We need the lid and rear wall of a plug-in mains supply. Datum is the case's lower left front corner (x right, y back, z up, mm); the case ends at x 86.4, y 197.5, z 40.

The base's walls have inside faces at x 0.8 and 85.6, tops at z 39.2, and countersunk M3 holes at y 41.5 and 188.5, z 32.5. Each wall has a notch 10.4 wide at y 136, open at the top, wider above z 32.5 and down to z 28.2. A threaded flange lies under the lid at x 32.2, y 5.5.

The fan fills x 42.4 to 82.4 up to z 40, back to y 28.8. Beside it, from y 1 to 28.8, the right wall rises to z 40 and turns inwards to x 82.8, so the lid must leave that strip free too. A latch strip moves inside the left wall below z 27. An earthing spring needs a window at x 17.7 to 33.1, y 34 to 44.4. The bay's key enters the rear top edge by 5, at x 13 to 21.8, down to z 37.5. A circuit board, its top at z 6.8, and 2.1 l/s of air leave at the rear. Yearly need: 50,000.

The lid is 0.8 mm galvanised steel from a progressive die, cut out round the fan because no sheet fits above it. Side flanges slip inside the walls with 0.1 mm of play and carry drawn M3 collars, so the screws need no nuts. The flanges end at z 27.5, just above the latch strip. The right one starts behind the fan.

A tab joggled outwards from each flange drops into the wall's notch and locates the lid lengthwise within 0.5 mm before any screw is driven.

The rear wall bends down from the lid and stops at z 8.8, 2 mm above the board. Its 52 holes of 4.8 mm square open 52 × 4.8² = 1,200 mm², so the air leaves at about 1.8 m/s. The key's notch is 9.4 wide and 5.4 deep, cut through the bend.

CAD program (FreeCAD, mm):

```python
"""Cover."""

import FreeCAD as App
import Part
from FreeCAD import Vector
from math import radians, tan

WIDTH, LENGTH, HEIGHT = 86.4, 197.5, 40
T = 0.8  # sheet, and the inside radius of its bends
BEND = 2 * T  # outside radius
RELIEF = BEND + T / 2  # cuts beside a flange end here
FIT = 0.1  # between a wall and the flange inside it
WALL_TOP = HEIGHT - T
M3, M3_CLEAR, COLLAR_H = 3, 3.4, 1  # drawn and tapped collars
SINK_D, SINK_CONE = 5.4, 120  # countersinks
SIDE_SCREW_Y, SIDE_SCREW_Z, TOP_SCREW = (41.5, 188.5), 32.5, (32.2, 5.5)
FLANGE_Y, FLANGE_Z = (34.5, 192.5), 27.5  # the cover's side flanges
KEY_Y, KEY_W, KEY_Z = 136, 9.4, (28.5, 34.5)  # the cover's tabs in the walls
BAY_KEY_X, BAY_KEY_DEPTH = (12.6, 22), 5.4
VENT, VENT_PITCH, VENT_COUNT, GRILLE_Z = 4.8, 6, (13, 4), 8.8  # rear grille
FAN = 40
FAN_DEPTH = 28
FAN_X = 62.4
FAN_PLAY = 0.4
FAN_LEFT = FAN_X - FAN / 2
FAN_REAR = T + FAN_DEPTH
WINDOW_X, WINDOW_Y, WINDOW_W = 25.4, (34, 44.4), 15.4


def block(x, y, z):
    """A box between two x, two y and two z."""
    size = [abs(b - a) for a, b in (x, y, z)]
    return Part.makeBox(*size, Vector(min(x), min(y), min(z)))


def around(middle, size):
    return middle - size / 2, middle + size / 2


def strip(axis, span, points, t=T, r=T):
    """Sheet bent along the middle line through points, which lie on the next two axes; r is the inside radius."""
    if axis == "X":
        normal = Vector(1, 0, 0)
        points = [Vector(min(span), y, z) for y, z in points]
    else:
        normal = Vector(0, 1, 0)
        points = [Vector(x, min(span), z) for z, x in points]
    way = (points[1] - points[0]).normalize()
    at = points[0] - normal.cross(way) * (t / 2)
    outline = []
    # Out along one face of the sheet and back along the other
    for path in points, points[::-1]:
        ways = [(b - a).normalize() for a, b in zip(path, path[1:])]
        aside = [normal.cross(way) * (t / 2) for way in ways]
        outline.append(Part.LineSegment(at, path[0] + aside[0]))
        at = path[0] + aside[0]
        for k, corner in enumerate(path[1:-1]):
            angle = ways[k].getAngle(ways[k + 1])
            setback = (r + t / 2) * tan(angle / 2)
            start = corner - ways[k] * setback + aside[k]
            end = corner + ways[k + 1] * setback + aside[k + 1]
            rise = (end - start).Length / 2 * tan(angle / 4)
            crown = (start + end) * 0.5 + (ways[k] - ways[k + 1]).normalize() * rise
            outline += [Part.LineSegment(at, start), Part.Arc(start, crown, end)]
            at = end
        outline.append(Part.LineSegment(at, path[-1] + aside[-1]))
        at = path[-1] + aside[-1]
    wire = Part.Wire([piece.toShape() for piece in outline])
    return Part.Face(wire).extrude(normal * abs(span[1] - span[0]))


def collars(x, way, d):
    """Cylinders along x, one at each side screw."""
    return [
        Part.makeCylinder(d / 2, abs(way), Vector(x, y, SIDE_SCREW_Z), Vector(way, 0, 0))
        for y in SIDE_SCREW_Y
    ]


def sides():
    """Each wall's outside face, and the way out of it."""
    return (0, -1), (WIDTH, 1)


top, step = HEIGHT - T / 2, T + FIT
cover = block(around(WIDTH / 2, WIDTH - 2 * (step + RELIEF)), (T, LENGTH - RELIEF), (WALL_TOP, HEIGHT))
for y in (T, FLANGE_Y[0] - 1), (FLANGE_Y[1] + 1, LENGTH - RELIEF):  # these ears rest on the right wall
    cover = cover.fuse(block((WIDTH / 2, WIDTH), y, (WALL_TOP, HEIGHT)))
cover = cover.cut(block((FAN_LEFT - FAN_PLAY, WIDTH), (0, FAN_REAR + T), (WALL_TOP, HEIGHT)))
cover = cover.cut(block(around(WINDOW_X, WINDOW_W), WINDOW_Y, (WALL_TOP, HEIGHT)))
sink_h = SINK_D / 2 / tan(radians(SINK_CONE / 2))
cover = cover.cut(Part.makeCylinder(M3_CLEAR / 2, T, Vector(*TOP_SCREW, WALL_TOP)))
cover = cover.cut(Part.makeCone(0, SINK_D / 2, sink_h, Vector(*TOP_SCREW, HEIGHT - sink_h)))

for x, out in sides():
    face, middle = x - out * step, x - out * (step + T / 2)
    flange_y = FLANGE_Y if out > 0 else (BEND, LENGTH - RELIEF)
    joggle = [(KEY_Z[1] + 1.5, 0), (KEY_Z[1], 0), (KEY_Z[1] - step / tan(radians(30)), step), (KEY_Z[0], step)]
    cover = cover.fuse(strip("Y", flange_y, [(top, x - out * 6), (top, middle), (FLANGE_Z, middle)]))
    cover = cover.fuse(collars(face - out * T, -out * COLLAR_H, M3 + T))
    cover = cover.cut(collars(face, -out * (T + COLLAR_H), M3))
    cover = cover.cut(block((face, face - out * T), around(KEY_Y, KEY_W + 2), (0, KEY_Z[1] + 0.8)))
    cover = cover.fuse(strip("Y", around(KEY_Y, KEY_W), [(z, middle + out * rise) for z, rise in joggle]))

# Rear grille
grille = strip(
    "X",
    around(WIDTH / 2, WIDTH - 2 * (step + RELIEF)),
    [(LENGTH - 6, top), (LENGTH - T / 2, top), (LENGTH - T / 2, GRILLE_Z)],
)
vent = block(
    around(WIDTH / 2 - (VENT_COUNT[0] - 1) * VENT_PITCH / 2, VENT),
    (LENGTH - T, LENGTH),
    around(GRILLE_Z + 1.4 + VENT_PITCH / 2, VENT),
)
vent = vent.makeFillet(0.5, [e for e in vent.Edges if abs(e.tangentAt(e.FirstParameter).y) > 0.9])
vents = [
    vent.translated(Vector(i * VENT_PITCH, 0, j * VENT_PITCH))
    for i in range(VENT_COUNT[0])
    for j in range(VENT_COUNT[1])
]
cover = cover.fuse(grille)
cover = cover.cut(block(BAY_KEY_X, (LENGTH - BAY_KEY_DEPTH, LENGTH), (HEIGHT - 3, HEIGHT)))
cover = cover.cut(vents)

result = cover.removeSplitter()
Part.show(result)
```
